Needed, 150 times a year: the hub that carries a friction roller's rubber tyre on a gearmotor's shaft, so that the tyre can drive along a fixed ring and turn a fan head. Measured down from the motor's face, the shaft is 10 mm thick and ends at 32 mm, with a flat 4 mm from its axis over the last 25 mm; the ring is a 14 mm round bar centred at 61 mm, and the tyre has a 16 mm bore and is 20 mm high. The motor sits on a plate whose underside is at 4 mm, the hub passes a 30 mm opening between 4 and 13 mm and swings 3 mm either way in it, the tyre is pressed on with 41 N at rest, and it slips at 0.6 N m at most.

The ring lies 29 mm below the end of the shaft, so the hub has to be an extension as well as a wheel. It is turned from free-cutting steel bar: the piece is small, round and needs a good bore.

The body is 22 mm across. In the 30 mm opening that leaves 4 mm a side, of which the swing uses 3. It starts 8 mm below the motor's face, clear of the plate. Its 10 mm bore ends 2 mm beyond the shaft, and below that the hub is solid.

The tyre sits on a 16 mm spigot from 51 to 71 mm, centred on the ring, and meets a 3 mm shoulder above. Rubber can be glued to this plain seat.

One M5 set screw, 25 mm below the motor's face, bears on the shaft's flat. It has 6 mm of thread, and carries at most the 0.6 N m at which the tyre slips.

The model, in CadQuery:

```python
"""Roller hub. z points up toward the motor, whose face is at z = 13."""

import cadquery as cq

LEAD_IN = 0.5
RING_Z = -48
ROLLER_SEAT = 16
ROLLER_HUB = 22
TYRE_H = 20
ROLLER_TOP = 5
ROLLER_SET_Z = -12
GEAR_SHAFT = 10
GEAR_SHAFT_L = 32
SWING_T = 4
SWING_BUSH = (20, 12, 24, 2)  # outside, length, flange and its thickness
YOKE_T = 2
BED_T = 5

FLOOR_Z = YOKE_T + BED_T
ROLLER_BOTTOM = RING_Z - TYRE_H / 2
SWING_Z = FLOOR_Z + SWING_BUSH[3]
PAN_MOTOR_Z = SWING_Z + SWING_T
ROLLER_DEPTH = ROLLER_TOP - (PAN_MOTOR_Z - GEAR_SHAFT_L) + 2

hub = (
    cq.Workplane("XY", origin=(0, 0, ROLLER_BOTTOM))
    .circle(ROLLER_SEAT / 2)
    .extrude(TYRE_H)
    .faces("<Z")
    .chamfer(LEAD_IN)
    .faces(">Z")
    .workplane()
    .circle(ROLLER_HUB / 2)
    .extrude(ROLLER_TOP - ROLLER_BOTTOM - TYRE_H)
    .faces(">Z")
    .workplane()
    .hole(GEAR_SHAFT, ROLLER_DEPTH)
    .faces(">Z")
    .chamfer(LEAD_IN)
)
set_screw = cq.Workplane("YZ", origin=(0, 0, ROLLER_SET_Z)).circle(5 / 2).extrude(ROLLER_HUB / 2)

result = hub.cut(set_screw)
```
